Nine of these U-shaped tubes carry hot propane up and down through the fins of a chiller's condenser, 9,000 a year in all. Heights are from the fins' lower face. The two legs stand 25 mm apart and pass through a plate with collars from 0 to -3.2 mm, fins up to 246 mm with 7.9 mm holes, and an upper plate whose collars end at 249.4 mm. The legs are expanded into all of these after they have been slid in. Joining tubes of 6.35 mm outside diameter come down into the open ends, with their tips at 252 mm, and need a brazed lap of at least 5 mm; above 264 mm these tubes start to bend. The cabinet floor lies at -22 mm. The pressure is 25 bar at most.

Copper conducts well, expands without cracking and brazes easily. Once expanded, the tube is 7.94 × 0.75 mm. Its bore is 6.44 mm, so a 6.35 mm tube slides straight in with 0.09 mm play and no end has to be flared. At 25 bar the hoop stress is 2.5 × 6.44 / 1.5 = 10.7 MPa, which soft copper bears easily.

The leg spacing fixes the bend at 12.5 mm radius. That is only 1.6 diameters, so the tube is bent over a mandrel to keep it round. The bend reaches down to -19 mm and clears the floor by 3 mm.

The legs end at 258 mm, which gives the joining tubes a 6 mm lap and keeps the torch 8.6 mm above the upper plate's collars. One hairpin takes 560 mm of tube. Bending the lower end leaves brazed joints at the top only, where they can be reached.

CAD program (FreeCAD, mm):

```python
"""Hairpin. Origin: on one leg's axis, 39 mm below the fins' lower face."""

import FreeCAD as App
import Part
from FreeCAD import Vector

TUBE_PITCH = 25
TUBE_TOP = 297
WIDE_TUBE = (7.94, 0.75)

r = TUBE_PITCH / 2
bend_z = 24 + r  # where the straight legs meet the bend

d, wall = WIDE_TUBE
center = Vector(0, 0, bend_z)
outer = Part.Wire(Part.makeCircle(d / 2, center))
inner = Part.Wire(Part.makeCircle(d / 2 - wall, center))
ring = Part.makeFace([outer, inner], "Part::FaceMakerBullseye")

leg = ring.extrude(Vector(0, 0, TUBE_TOP - bend_z))
other_leg = leg.translated(Vector(TUBE_PITCH, 0, 0))
bend = ring.revolve(Vector(r, 0, bend_z), Vector(0, -1, 0), 180)

result = bend.multiFuse([leg, other_leg]).removeSplitter()
Part.show(result)
```
